A hollow striking knob is open at the top and needs a smooth closure that the palm can hit with 250 N. With the knob's rim as datum, the rim is 44 mm across outside and 39 mm inside, the opening stays that wide for 1.8 mm down, and the next obstacle is a floor 7.5 mm below. It is never opened again, works indoors, must match the black ABS knob in look and is needed 60,000 times a year.

The cap is moulded in ABS, so it matches the knob and can be cemented to it for good.

It is a dome 10.5 mm high, flush with the rim at 44 mm. A dome carries the palm's blow mainly in compression to its edge, where 250 N over the rim's 326 mm² is under 1 MPa. The wall is 2.5 mm at the crown and thickens toward the edge.

A ring-shaped spigot, 1.6 mm long, centres the cap with about 0.06 mm of room all round for cement. It stops short of the 1.8 mm straight part, so the flat rim seats first and the seam closes. Everything draws along the axis, so a plain two-plate mould will do.

The part in OpenSCAD (millimetres):

```openscad
// Knob cap.

$fn = 96;

CAP_H = 10.5;
KNOB_R = 22;
KNOB_WALL = 2.5;
CAP = [[KNOB_R, 0], [21, 3.6], [17.5, 7.1], [10, 9.7], [0, CAP_H]];

SPLINE_STEPS = 16; // segments between two spline points

r = KNOB_R - KNOB_WALL - 0.06;

// Tangents at all points of a smooth cubic spline, given the last one (t1).
// q and c carry the elimination forward; q starts as the first tangent.
function spline_tangents(p, q, t1, c = 0, i = 1) =
    i == len(p) - 1 ? [q - c * t1, t1] :
    let (
        a = norm(p[i] - p[i - 1]),
        b = norm(p[i + 1] - p[i]),
        d = 2 * (a + b) - b * c,
        s = 3 * (b / a * (p[i] - p[i - 1]) + a / b * (p[i + 1] - p[i])),
        rest = spline_tangents(p, (s - b * q) / d, t1, a / d, i + 1)
    )
    concat([q - c * rest[0]], rest);

// Cubic spline through the points p, with end tangents t0 and t1,
// parametrised by chord length.
function spline(p, t0, t1) =
    let (m = spline_tangents(p, t0, t1))
    concat(
        [
            for (i = [0 : len(p) - 2], k = [0 : SPLINE_STEPS - 1])
                let (
                    u = k / SPLINE_STEPS,
                    v = 1 - u,
                    h = norm(p[i + 1] - p[i])
                )
                v * v * ((1 + 2 * u) * p[i] + h * u * m[i])
                + u * u * ((3 - 2 * u) * p[i + 1] - h * v * m[i + 1])
        ],
        [p[len(p) - 1]]
    );

module cap() {
    rotate_extrude()
        polygon(concat(
            spline(CAP, [-0.03, 1], [-1, 0]),
            spline(
                [[0, CAP_H - KNOB_WALL], [9, 7.3], [15, 5.3], [17.4, 2.8], [r - 1.5, 0]],
                [1, 0],
                [0.05, -1]
            ),
            [
                [r - 1.4, -1.6], // spigot
                [r - 0.03, -1.6],
                [r, 0]
            ]
        ));
}

cap();
```
